Users look through this pane at the tubes inside an instrument. It sits in a moulded side door and must go in without tools, screws or glue.

- Sizes are y along the door, z up, and depth from the door's outer face.
- Seat: y = 233 to the door's front edge at 421.5, z = 54 to 148, with a ledge 2 mm deep.
- Clear view: y = 236 to 407, z = 69 to 145.
- Behind the ledge, at y = 289 and 380 on the upper and lower edge, are openings 19 mm long and 3.1 mm wide. The lip beside each ends 10.4 mm deep.
- The outer face is flush with the door.
- Room behind the ledge: 11 mm.
- Knocks by hand, solvent vapour, wiping with a damp cloth.
- 1,000 a year.

Polycarbonate is clear and survives knocks, and it bends far enough for snaps moulded in one piece with the pane. A polished mould gives the optical faces. Acetonitrile can craze it, so splashes remain a risk to be tested.

The pane is 188.2 x 93.4 x 2 mm. It fills the ledge's depth and leaves 0.3 mm at the rear, upper and lower edges for the scatter of two mouldings.

Four tabs, 18 mm wide, reach through the openings and catch behind the lips with 0.1 mm to spare. Each barb overlaps its lip by about 0.6 mm. A tab 1.3 mm thick and 8.5 mm long then strains 1.5 x 1.3 x 0.6 / 8.5² = 1.6% as it passes, which polycarbonate takes. The tabs stand outside the clear view. Their tips slope, so a push from outside seats the pane.

CAD program (build123d, mm):

```python
"""Side window. Y and z are the brief's; x points outward, and the door's outer face lies at x = 172.5."""

from math import radians, tan
from build123d import *

HALF = 172.5
FRONT = 422
DRAFT = 0.6
SIDE_END = FRONT - 0.5
PANE, PANE_GAP = 2, 0.3
SIDE_PANE_Y = 233
PANE_Z = (54, 148)
SIDE_TAB_Y = (289, 380)
TAB_HALF = 9
TAB_REACH = 8.5
WAYS = {"+X": (1, 0, 0), "-X": (-1, 0, 0), "+Y": (0, 1, 0), "-Y": (0, -1, 0), "+Z": (0, 0, 1), "-Z": (0, 0, -1)}
SLOPE = tan(radians(DRAFT))


def about(middle, size):
    return middle - size / 2, middle + size / 2


def rect(u, v, r=0):
    """A rectangle between two pairs of limits."""
    with BuildSketch() as s:
        with Locations((sum(u) / 2, sum(v) / 2)):
            size = abs(u[1] - u[0]), abs(v[1] - v[0])
            RectangleRounded(*size, r) if r else Rectangle(*size)
    return s.sketch


def poly(*points, r=0):
    turning = sum(a[0] * b[1] - a[1] * b[0] for a, b in zip(points, points[1:] + points[:1]))
    with BuildSketch() as s:
        Polygon(*(points if turning > 0 else points[::-1]), align=None)
        if r:
            fillet(s.vertices(), r)
    return s.sketch


def pad(sketch, axis, start, end, draft=0, mode=Mode.ADD):
    """Extrudes a sketch along x (drawn in y, z), y (drawn in x, z) or z. With draft it narrows toward its end."""
    plane = {"x": Plane.YZ.offset(start), "y": Plane.XZ.offset(-start), "z": Plane.XY.offset(start)}[axis]
    way = Vector(WAYS["+" + axis.upper()]) * (1 if end > start else -1)
    return extrude([plane * face for face in sketch.faces()], amount=abs(end - start), dir=way, taper=draft, mode=mode)


def pane_tabs(axis, places, inner, outward):
    """Four snap tabs behind a pane whose inner face lies at `inner`; each barb points away from the pane's edge."""
    for edge, up in ((PANE_Z[0] + PANE_GAP, -1), (PANE_Z[1] - PANE_GAP, 1)):
        catch, lean = inner - outward, up * outward * SLOPE
        section = poly((inner, edge), (catch, edge + lean), (catch, edge + up * 0.9), (catch - 0.5, edge + up * 0.9),
                       (catch - 2, edge - up * 0.2), (catch - 2, edge - up * 1.1), (inner, edge - up * 1.3))
        for middle in places:
            pad(section, axis, *about(middle, 2 * TAB_HALF))


with BuildPart() as window:
    pad(rect((SIDE_PANE_Y + PANE_GAP, SIDE_END), (PANE_Z[0] + PANE_GAP, PANE_Z[1] - PANE_GAP)), "x", HALF - PANE, HALF)
    pane_tabs("y", SIDE_TAB_Y, HALF - PANE, TAB_REACH)

result = window.part
```
